The top surface of the straight centre wing of a small unmanned aircraft. Datum: leading edge at mid-span; x along the span, y aft, heights from the flat underside.

- Spans x ±632. Outside line by tangent corners (y, height, radius): from (0, 27) by (0, 34.5, 10.5), (15, 45, 42), (52, 52.5, 240), (122, 54.5, 320) and (196, 40.5, 300) to (330, 1).
- Rests on ribs at x ±80, ±380, ±550 and ±630, stringers at y 60, 110 and 160, and a rear web whose flange starts at y 236. Behind the web it rests on strips inside the trailing edge, from y 317, over x -84 to 84 and ±411 to ±579, on hinge blocks at both ends of each flap, and on like blocks, 14 wide, at x ±610. In front it rests on a strip inside the nose, which reaches back to y 5.
- Flaps fill x ±162 to ±358 behind a hinge at y 261.5. A linkage 12 wide at x ±263 moves from y 226 to the hinge.
- Bolts with 10 mm heads at x ±58 and ±590, and 8 mm posts at x 0, all at y 40 and 220, are reached from above. The 9 mm barrel of a latch passes at x ±624, y 220.
- Air load 1.5 kPa; outdoors. 60 a year.

The skin has to hold an aerofoil over supports that are already there, so it can be thin. I use 0.46 mm 6061-T6 sheet, laser-cut flat with all its openings and then rolled. The widest bay, 76 mm from the last stringer to the web, sees 6 × (0.0015 × 76²/12)/0.46² = 20 MPa. The whole skin weighs about 0.5 kg.

It is bonded, which keeps the top free of rivet heads. The flap notches leave 1 mm at each end and start 6 mm ahead of the hinge; a 13 mm slot runs forward from each for the linkage. Bolts and posts get 12 mm holes, the latches 10 mm. The latch holes end 3 mm from the skin's edge, the narrowest strip in the piece.

A sheet this thin cuts hands and sheds paint at its edges. The rim and the windows are therefore broken by 0.15 mm on both sides, which leaves a third of the thickness as a flat land.

The part in build123d (millimetres):

```python
"""Centre upper skin."""

import math
from functools import cache
from build123d import *

EDGE_BREAK = 1 / 3  # share of its thickness by which a skin's cut edges are broken, on both sides
CLEAR = {2: 2.4, 2.2: 2.6, 2.9: 3.4, 3: 3.4, 4: 4.5, 6: 6.6}  # clearance holes by screw
ROOT_CHORD, TIP_CHORD = 330, 270  # the trailing edge is straight
CENTRE_HALF = 632
PANEL_SPAN = 1100
UPPER = [(0, 27), (0, 34.5, 10.5), (15, 45, 42), (52, 52.5, 240), (122, 54.5, 320), (196, 40.5, 300), (330, 1)]  # aerofoil: y, height, radius
LOWER = [(0, 27), (0, 19, 10.5), (16, 8.5, 45), (62, 0, 300), (330, 0)]
WEDGE = math.atan2(UPPER[-2][1] - UPPER[-1][1], UPPER[-1][0] - UPPER[-2][0])  # trailing edge angle
SKIN = 0.46
SKIN_BREAK = round(EDGE_BREAK * SKIN, 2)
SPAR_Y = 122
HARNESS_Y = 162
PLUG_D = 14
BOLT_YS = (40, 220)
KEY_HOLE = 12
LATCH_X = 34
TONGUE = 16
TONGUE_YS = (150, 215)
CREST_YS = (128, 140)
JUNCTION_Y = 174
JUNCTION_WINDOW = 36
JUNCTION_SCREW_X = 22
POD_FEED_Y = 13
HINGE_Y, COVE = 261.5, 6
AILERON, FLAP = (267, 1053), (162, 358)  # ends along the outer panel and the centre section
END_GAP = 1
HINGE_W = 14
PUSHROD = 70
ARM_T = 3
BALL_W = 5
LUG_X = -18
BAY_HALF, BAY_Y = 25, (-37, 17.5)
KEY_ROOM = 28  # beside a wing servo, for the key of its link screw
EXIT_X = 3.5
EXIT_W = 13
EXIT_Y = 226
HORN_X = ARM_T - BALL_W / 2
AILERON_LINK, FLAP_LINK = (sum(ends) / 2 - HORN_X for ends in (AILERON, FLAP))  # each horn stands in the middle of its surface
BOOM_X = 590
FITTING_W = 24
FITTING_WINDOW = 76
LONGERON_X = 58
WING_POST_D = 12
Z = Vector(0, 0, 1)
CUT = Mode.SUBTRACT


def both(half):
    return -half, half


def about(middle, size):
    return middle - size / 2, middle + size / 2


def block(x, y, z, mode=Mode.ADD):
    with Locations((min(x), min(y), min(z))):
        Box(abs(x[1] - x[0]), abs(y[1] - y[0]), abs(z[1] - z[0]), align=Align.MIN, mode=mode)


def rods(d, starts, way, length, mode=Mode.ADD):
    with Locations(*[Plane(start, z_dir=way) for start in starts]):
        Cylinder(d / 2, length, align=(Align.CENTER, Align.CENTER, Align.MIN), mode=mode)


def bores(d, starts, way, length):
    rods(d, starts, way, length, CUT)


def outline(corners, plane=Plane.XY):
    """A face through corners (u, v) or (u, v, radius)."""
    points, runs = [Vector(c[0], c[1]) for c in corners], []
    for k, (corner, p) in enumerate(zip(corners, points)):
        if len(corner) < 3:
            runs.append([p])
            continue
        a, b = (points[k - 1] - p).normalized(), (points[(k + 1) % len(points)] - p).normalized()
        half, r = math.radians(a.get_angle(b)) / 2, corner[2]
        runs.append([p + a * (r / math.tan(half)), p + (a + b).normalized() * (r / math.sin(half) - r), p + b * (r / math.tan(half))])
    edges = []
    for run, following in zip(runs, runs[1:] + runs[:1]):
        edges += [Edge.make_three_point_arc(*run)] if len(run) > 1 else []
        edges.append(Edge.make_line(run[-1], following[0]))
    return plane * Face(Wire(edges))


def shifted(corners, by):
    """An open line of corners moved to its left; radii follow."""
    points, out = [Vector(c[0], c[1]) for c in corners], []
    ways = [(b - a).normalized() for a, b in zip(points, points[1:])]
    for corner, p, a, b in zip(corners, points, ways[:1] + ways, ways + ways[-1:]):
        q = p + Z.cross(a + b) * (by / (1 + a.dot(b)))
        out.append((q.X, q.Y, *[r - by * math.copysign(1, a.cross(b).Z) for r in corner[2:]]))
    return out


def taper(x):
    """The outer panel's chord at x, as a share of the root's."""
    return 1 - (1 - TIP_CHORD / ROOT_CHORD) * x / PANEL_SPAN


def tapered(corners, share):
    """An aerofoil line shrunk toward the trailing edge; the rolled radii stay."""
    edge = corners[-1][1]
    nose = [(ROOT_CHORD * (1 - share), corners[0][1] * share)]
    return nose + [(ROOT_CHORD + (y - ROOT_CHORD) * share, edge + (h - edge) * share, *r) for y, h, *r in corners[1:]]


def notch(ends):
    return (ends[0] - END_GAP, ends[1] + END_GAP), (HINGE_Y - COVE, ROOT_CHORD + 5)


def servo_window(link):
    return (link + LUG_X - BAY_HALF, link + LUG_X + BAY_HALF + KEY_ROOM), tuple(HINGE_Y - PUSHROD + y for y in BAY_Y)


def pushrod_exit(link):
    return about(link + EXIT_X, EXIT_W), (EXIT_Y, HINGE_Y)


def outer_hinge(ends):
    return ends[1] + END_GAP + HINGE_W / 2, HINGE_Y


def skin_openings(outer, upper):
    """Windows (x range, y range) and holes (x, y, diameter) of a skin, seen from above."""
    if outer:
        screws = [(PANEL_SPAN - TONGUE / 2, y, CLEAR[2.9]) for y in (CREST_YS if upper else TONGUE_YS)]
        if upper:
            return [notch(AILERON), pushrod_exit(AILERON_LINK)], screws
        return [notch(AILERON), servo_window(AILERON_LINK)], screws + [(*outer_hinge(AILERON), CLEAR[3])]
    if upper:
        windows, middle = [notch(FLAP), pushrod_exit(FLAP_LINK)], [(0, y, KEY_HOLE) for y in BOLT_YS]
        holes = [(x, y, KEY_HOLE) for x in (LONGERON_X, BOOM_X) for y in BOLT_YS] + [(BOOM_X + LATCH_X, BOLT_YS[1], KEY_HOLE - 2)]
    else:
        windows = [notch(FLAP), servo_window(FLAP_LINK), (about(BOOM_X, JUNCTION_WINDOW), about(JUNCTION_Y, JUNCTION_WINDOW)),
                   *[(about(BOOM_X, FITTING_WINDOW), about(y, FITTING_W + 2)) for y in BOLT_YS]]
        holes = [(LONGERON_X, y, WING_POST_D + 2) for y in BOLT_YS] + [(BOOM_X, POD_FEED_Y, 6), (*outer_hinge(FLAP), CLEAR[3])]
        holes += [(BOOM_X + x, JUNCTION_Y, CLEAR[3]) for x in both(JUNCTION_SCREW_X)]
        middle = [(0, HARNESS_Y, 2 * PLUG_D)]
    return windows + [((-x[1], -x[0]), y) for x, y in windows], middle + holes + [(-x, y, d) for x, y, d in holes]


def skin_ends(outer):
    return [(0, 1), (PANEL_SPAN, taper(PANEL_SPAN))] if outer else [(-CENTRE_HALF, 1), (CENTRE_HALF, 1)]


def skin_section(upper, x, share, less):
    """A skin at x with its leading and trailing edges broken, and thinner by less on both sides."""
    line, inward = tapered(UPPER if upper else LOWER, share), -1 if upper else 1
    nose, tail = (Vector(end) + (Vector(near[:2]) - Vector(end)).normalized() * SKIN_BREAK for end, near in (line[:2], line[:-3:-1]))
    outside, inside = (shifted([(nose.X, nose.Y), *line[1:-1], (tail.X, tail.Y)], inward * depth) for depth in (less, SKIN - less))
    a, b = (shifted(line, inward * depth) for depth in (SKIN_BREAK, SKIN - SKIN_BREAK))
    return outline([a[0], *outside, a[-1], b[-1], *inside[::-1], b[0]], Plane.YZ.offset(x))


def window_rim(upper, x, y, depth, more):
    """A window in the flat part of a skin, at a depth under the outside and wider by more all round."""
    def height(v):
        return UPPER[-1][1] + (ROOT_CHORD - v) * math.tan(WEDGE) - depth / math.cos(WEDGE) if upper else depth

    (x0, x1), (y0, y1) = ((low - more, high + more) for low, high in (x, y))
    return Face(Wire.make_polygon([(u, v, height(v)) for u, v in ((x0, y0), (x1, y0), (x1, y1), (x0, y1))]))


@cache
def wing_skin(outer, upper):
    """Its rim and windows are broken on both sides, save windows ahead of the spar, which only the centre wing's lower skin has."""
    windows, holes = skin_openings(outer, upper)
    (x0, near), (x1, far) = skin_ends(outer)
    stations = [(x0, near, SKIN_BREAK), (x0 + SKIN_BREAK, near, 0), (x1 - SKIN_BREAK, far, 0), (x1, far, SKIN_BREAK)]
    levels = [(-SKIN_BREAK, 2 * SKIN_BREAK), (SKIN_BREAK, 0), (SKIN - SKIN_BREAK, 0), (SKIN + SKIN_BREAK, 2 * SKIN_BREAK)]
    with BuildPart() as part:
        loft([skin_section(upper, *row) for row in stations], ruled=True)
        for x, y in windows:
            if y[0] > SPAR_Y:
                loft([window_rim(upper, x, y, *level) for level in levels], ruled=True, mode=CUT)
            else:
                block(x, y, (-1, 60), CUT)
        for x, y, d in holes:
            bores(d, [(x, y, -1)], Z, 60)
    return part.part


result = wing_skin(outer=False, upper=True)
```
